Pivot pin for the leg linkage of a drone.

It joins a flat link, 5.8 mm thick, to a fork 20 mm wide over its two cheeks. The slot between them is 6 mm, so each cheek is 7 mm thick. All bores are 5 mm. The link swings on the pin each time the leg moves, a few times per flight.

- Load: 1.25 kN square to the pin in a firm landing.
- It must come out in the field for service, and be kept in by an E-clip to DIN 6799, size 4, 0.7 mm thick.
- The fork works midway between the cheeks of a bracket, 38 mm apart inside, so 9 mm is free on each side of it. The linkage is put together before it goes into the bracket.
- The fork's width scatters by a few tenths, and the pivot must never be clamped tight.
- Grass, dust and damp; greased at assembly.
- 48 a year.

A plain headed pin with one clip leaves the pivot free, and is quick to remove once the linkage is out of its bracket. Inside the bracket it can't come out: it must move 23 mm to leave the fork, and a cheek stops its head after 7.5 mm. I turn it from stainless 303 bar, which machines well and doesn't rust in wet grass.

The shank is 4.96 mm, a running fit in the 5 mm bores. The clip's groove starts 20.5 mm from the head, so 0.5 mm of float takes up the fork's scatter. The groove is 0.75 mm wide and 4 mm across at its root. The pin ends 2.5 mm beyond the groove's start, with a chamfer to find the bores. The head is 8 mm across and 1.5 mm thick.

Shear is mild: 1,250 N over two sections of 19.3 mm² is 32 MPa. Bending is harder. If each cheek bears evenly, it reaches about 260 MPa, above the yield of soft 303. I therefore ask for cold-drawn bar, and check the pins for bending after a drop test.

The part in build123d (millimetres):

```python
"""Link pin."""

from build123d import *

PIN_D = 5
PIN_FLOAT = 0.5
FORK_W = 20


def spin(profile, mode=Mode.ADD):
    """A profile of (radius, z), revolved about Z."""
    with BuildSketch(Plane.XZ) as section:
        Polygon(*profile, align=None)
    revolve(section.sketch, Axis.Z, mode=mode)


grip = FORK_W

r, groove = PIN_D / 2 - 0.02, grip + PIN_FLOAT
end = groove + 2.5
with BuildPart() as pin:
    spin([(0, -1.5), (3.7, -1.5), (4, -1.2), (4, 0), (r, 0), (r, groove), (2, groove), (2, groove + 0.75), (r, groove + 0.75), (r, end - 0.5), (r - 0.5, end), (0, end)])

result = pin.part
```
